This housing carries a dispensing pump's shaft, joins wet end to drive, and is what the robot clamps. We need 300 a year. Heights count from its lower face; front is −y.

- Robot clamp: 55 mm bore, flats 46 mm apart facing ±x, 25 mm high. It must set angle and height.
- Two 20 × 32 × 10 bearings, at 10 to 20 and 26 to 36 mm. A 1.5 mm ring and a DIN 472 32 × 1.2 retaining ring hold them from below.
- Seal housing: a 31.96 mm pilot enters 7 mm from below. Four M4 screws enter 8.5 mm at x ±9.93, y ±21.3.
- Drive: lands at 55.5 mm with a 33.96 mm spigot, 15.5 long, and a 5 mm pin, 4 proud, at y 22. A groove round the spigot, 4.5 mm wide and 28.5 mm in diameter at its floor, centred at height 46, lets the lock screw pass.
- Drive lock: an 8.9 mm cotter, 12 long, along y at x −16.5, height 46, front end at y −15.8. An M4 × 35 screw pulls it back; an M3 × 5 dog screw keys it from above at y −12.

Loads: 308 N of thrust upward and 5 N m. It stays dry.

The housing stays dry, so I use free-cutting 303. It is turned from bar, then milled and drilled.

The 32 mm bore takes both bearings and, below them, the seal housing's pilot, so one bore lines up the shaft and its seals. It ends at 36 mm on a shoulder with a 28 mm hole. Thrust presses there with 308 / 188 mm² = 1.6 MPa. The retaining ring's groove ends at 8.5 mm, which leaves room for the 1.5 mm ring.

Outside it is 55 mm round. The flats are 29.2 mm long for the 25 mm clamp, then run out at 45°; those slopes rest on the clamp's edge and set the height.

The M4 threads are 10 mm deep, with 5.5 mm of steel to the bore. Above the shoulder a 34 mm bore, 16.5 deep, clears the spigot's end by 1 mm. The 9 mm cotter hole breaks into it from the side, so the cotter can press on the spigot. It is 1.8 mm deeper than the tightened cotter needs.

The model, in build123d:

```python
"""Bearing housing."""

from math import cos, dist, radians, sin, tan
from build123d import *

z_bearing_housing = 200
z_flange = 255.5
edge = 0.3
lead_in = 0.5
drill_angle = 118
corners = [(1, 1), (-1, 1), (-1, -1), (1, -1)]
clearance_hole = {1.6: 1.8, 2: 2.2, 3: 3.4, 4: 4.5}
coarse_pitch = {1.6: 0.35, 2: 0.4, 3: 0.5, 4: 0.7, 5: 0.8, 6: 1}
shaft_collar = 6
bearing_bore, bearing_d, bearing_width = 20, 32, 10  # 3804
z_bearing = 210
z_upper_bearing = z_bearing + bearing_width + shaft_collar
support_ring = 1.5  # keeps the retaining ring's lugs off the inner ring; ground to leave 0.1 of end play
z_support = z_bearing - support_ring
circlip_groove_d = 33.7
circlip_groove = 1.3
body_d, body_flats = 55, 46
stack_circle, stack_angle, stack_thread = 47, 25, 10  # four M4, so many degrees off the front and back
stack_screws = [(x * stack_circle / 2 * sin(radians(stack_angle)), y * stack_circle / 2 * cos(radians(stack_angle))) for x, y in corners]
z_flat_end = 229.2  # the side flats run out at 45 degrees from here
bearing_shoulder_d, bearing_shoulder = 28, 3
z_lock, lock_x, lock_recess_d, lock_floor = 246, -16.5, 11.5, -15
cotter_d, cotter_face = 9, -15.8
cotter_length = 12
cotter_travel = 1.8
keeper_y = -12
lock_thread_from, lock_spot_y, lock_spot_d = 13, 19.5, 6.35
pin_d = 5
pin_length = 16
pin_radius = 22
pin_depth = 12
pin_play = 0.1
spigot_d = 34


def outline(*points):
    """Half section of a turned piece as (radius, z), from corners (diameter, z) or (diameter, z, chamfer)."""
    plain, result = [(p[0] / 2, p[1]) for p in points], []
    for k, point in enumerate(points):
        here = plain[k]
        if len(point) == 2:
            result.append(here)
            continue
        for other in (plain[k - 1], plain[(k + 1) % len(plain)]):
            result.append(tuple(a + (b - a) * point[2] / dist(here, other) for a, b in zip(here, other)))
    return result


def half_section(points):
    with BuildSketch(Plane.XZ) as sketch:
        with BuildLine():
            Polyline(points, close=True)
        make_face()
    return sketch.sketch


def drill_point(d):
    return d / 2 / tan(radians(drill_angle / 2))


def drilled(d, depth):
    """A blind hole that ends in the drill's point, down from the origin."""
    with BuildPart() as hole:
        revolve(half_section(outline((0, 0), (d, 0), (d, -depth), (0, -depth - drill_point(d)))), Axis.Z)
    return hole.part


def tap_drill_depth(d, depth):
    return depth + 3 * coarse_pitch[d]


def tapped(d, depth):
    """A blind thread and the tap drill's hole under it, down from the origin."""
    with BuildPart() as hole:
        add(drilled(d - coarse_pitch[d], tap_drill_depth(d, depth)))
        Cylinder(d / 2, depth, align=(Align.CENTER, Align.CENTER, Align.MAX))
    return hole.part


def facing_front(x, y, z):
    return Location((x, y, z), (90, 0, 0))


def facing_back(x, y, z):
    return Location((x, y, z), (-90, 0, 0))


def facing_down(x, y, z):
    return Location((x, y, z), (180, 0, 0))


def cut_groove(inner_d, outer_d, z, width):
    """The ring that a grooving tool takes out, up from z."""
    with BuildPart() as groove:
        revolve(half_section(outline((inner_d, z), (outer_d, z), (outer_d, z + width), (inner_d, z + width))), Axis.Z)
    return groove.part


housing_length = z_flange - z_bearing_housing
bearing_stop = z_upper_bearing + bearing_width - z_bearing_housing
cotter_room = cotter_face + cotter_length + cotter_travel - lock_floor
bearing_housing_outline = outline(
    (bearing_d, 0, lead_in), (body_d, 0, edge), (body_d, housing_length, edge), (spigot_d, housing_length, lead_in), (spigot_d, bearing_stop + bearing_shoulder),
    (bearing_shoulder_d, bearing_stop + bearing_shoulder), (bearing_shoulder_d, bearing_stop), (bearing_d, bearing_stop))

flat_end, lock = z_flat_end - z_bearing_housing, z_lock - z_bearing_housing
run_out = body_d - body_flats
with BuildPart() as piece:
    revolve(half_section(bearing_housing_outline), Axis.Z)
    add(cut_groove(bearing_bore, circlip_groove_d, z_support - z_bearing_housing - circlip_groove, circlip_groove), mode=Mode.SUBTRACT)
    with BuildSketch(Plane.XZ):
        Polygon((body_flats / 2, 0), (body_flats / 2 + run_out, 0), (body_flats / 2 + run_out, flat_end + run_out), (body_flats / 2, flat_end), align=None)
        mirror(about=Plane.YZ)
    extrude(amount=body_d / 2, both=True, mode=Mode.SUBTRACT)
    with Locations([facing_down(x, y, 0) for x, y in stack_screws]):
        add(tapped(4, stack_thread), mode=Mode.SUBTRACT)
    with Locations((0, pin_radius, housing_length)):
        add(drilled(pin_d + pin_play, pin_length - pin_depth + 1), mode=Mode.SUBTRACT)
        CounterSinkHole((pin_d + pin_play) / 2, (pin_d + pin_play) / 2 + lead_in, 1, 90)
    with Locations(facing_front(lock_x, lock_floor, lock)):  # the lock screw passes through the spigot's groove
        CounterBoreHole(clearance_hole[4] / 2, lock_recess_d / 2, 0, lock_thread_from - lock_floor)
        Hole(cotter_d / 2, cotter_room)
    with Locations(facing_back(lock_x, lock_spot_y, lock)):
        CounterBoreHole(4 / 2, lock_spot_d / 2, 0, lock_spot_y)  # M4
    with Locations((lock_x, keeper_y, housing_length)):
        Hole(3 / 2, housing_length - lock)  # M3

result = piece.part
```
